- Body of a winding shaft that grips cardboard cores from inside with air-driven lugs. One operator slides the cores on; a lift truck takes full shafts out.
- Datum: the shaft's middle and axis.
- Cores: bore 76.2 mm, over a width of 1300 mm.
- Inside lies an air hose, 40 mm across, with six lug bars on it. Each bar is a strip 14 mm wide and 6.5 mm thick. Its lugs, 94 x 9.8 mm, stand at a pitch of 175 mm, eight and seven on alternate bars, and rise 2.6 mm.
- End journals, 61.95 mm across, enter from 700 to 668 mm each side. Each has three radial M8 threads at 684 mm.
- Supports: 730 mm each side.
- Load: 1720 N of film spread over the cores, 28.8 N m, up to 1180 rpm.
- 80 a year.

Cores must slide over the tube, yet it has to carry 1720 N with 45 slots in it. Hollow C45 bar is turned, slotted on a mill, ground and chromed.

- The outside is 74 mm, which leaves 1.1 mm all round in a 76.2 mm core.
- The bore is 60 mm. With the lugs up, the strips' corners reach a radius of 29.9 mm, so a smaller bore would stop them short.
- Slots of 95 x 10 mm give the lugs 1 mm of play along and 0.2 mm across. Alternate rows are shifted by half a pitch, so most sections lose three slots and only short bands lose six.
- There the bending is 860 × (730 − 325) = 348 N m on about 16 200 mm³, or 21 MPa.
- Each end is bored to 62 mm for its journal. The three countersinks put the screw heads 1.2 mm under the skin at their middle and 0.1 mm at their rims, so no core can catch.

CAD program (CadQuery, mm):

```python
"""Air shaft tube."""

import math
import cadquery as cq

SIDES = (-1, 1)
LEAD_IN = 0.8  # chamfer at the mouth of a seat


def polar(at, radius, angle):
    return at[0] + radius * math.cos(math.radians(angle)), at[1] + radius * math.sin(math.radians(angle))


def row_of(count, pitch, middle=0):
    return [middle + (k - (count - 1) / 2) * pitch for k in range(count)]


AIR_SHAFT_D, AIR_SHAFT_BORE, AIR_SHAFT_HALF = 74, 60, 700  # for cores of 76.2
AIR_SHAFT_SEAT = 62  # its journals slide in
JOURNAL_SCREW_X, JOURNAL_SCREW_R, JOURNAL_SCREW_ANGLES = 684, 35.8, row_of(3, 120)  # countersunk M8 screws, sunk under the tube's skin, hold them
COUNTERSUNK = 2.24  # head of ISO 10642, in diameters
JOURNAL_SINK = COUNTERSUNK * 8 + AIR_SHAFT_D - 2 * JOURNAL_SCREW_R
LUG, LUG_PITCH, LUG_ROWS, LUG_COUNTS = (95, 10), 175, 6, (8, 7)  # long and short bars take turns
LUG_ANGLES = [20 + k * 360 / LUG_ROWS for k in range(LUG_ROWS)]
BLADDER_HALF = 668
LOAD_ANGLE = 30  # turns the journals' screw holes about the axis, alike at both ends


def radial_plane(radius, angle):
    """A plane facing outward at an angle about z, with its x along the shaft."""
    return cq.Plane(
        origin=(*polar((0, 0), radius, angle), 0),
        xDir=(0, 0, 1),
        normal=(*polar((0, 0), 1, angle), 0),
    )


def make_air_shaft_tube():
    # half the section from the bore over one seat to the skin, as (radius, z)
    seat_end = BLADDER_HALF - 1
    upper = [
        (AIR_SHAFT_BORE / 2, seat_end),
        (AIR_SHAFT_SEAT / 2, seat_end),
        (AIR_SHAFT_SEAT / 2, AIR_SHAFT_HALF - LEAD_IN),
        (AIR_SHAFT_SEAT / 2 + LEAD_IN, AIR_SHAFT_HALF),
        (AIR_SHAFT_D / 2, AIR_SHAFT_HALF),
    ]
    lower = [(r, -z) for r, z in reversed(upper)]
    shaft = cq.Workplane("XZ").polyline(upper + lower).close().revolve(360, (0, 0, 0), (0, 1, 0))

    for angle in JOURNAL_SCREW_ANGLES:
        shaft = (
            shaft.copyWorkplane(cq.Workplane(radial_plane(AIR_SHAFT_D / 2, LOAD_ANGLE + angle)))
            .pushPoints([(s * JOURNAL_SCREW_X, 0) for s in SIDES])
            .cskHole(8.4, JOURNAL_SINK, 90, depth=AIR_SHAFT_D / 4)
        )

    for k, angle in enumerate(LUG_ANGLES):
        lugs = (
            cq.Workplane(radial_plane(0, angle))
            .pushPoints([(z, 0) for z in row_of(LUG_COUNTS[k % 2], LUG_PITCH)])
            .slot2D(*LUG)
            .extrude(AIR_SHAFT_D)
        )
        shaft = shaft.cut(lugs)
    return shaft


result = make_air_shaft_tube()
```
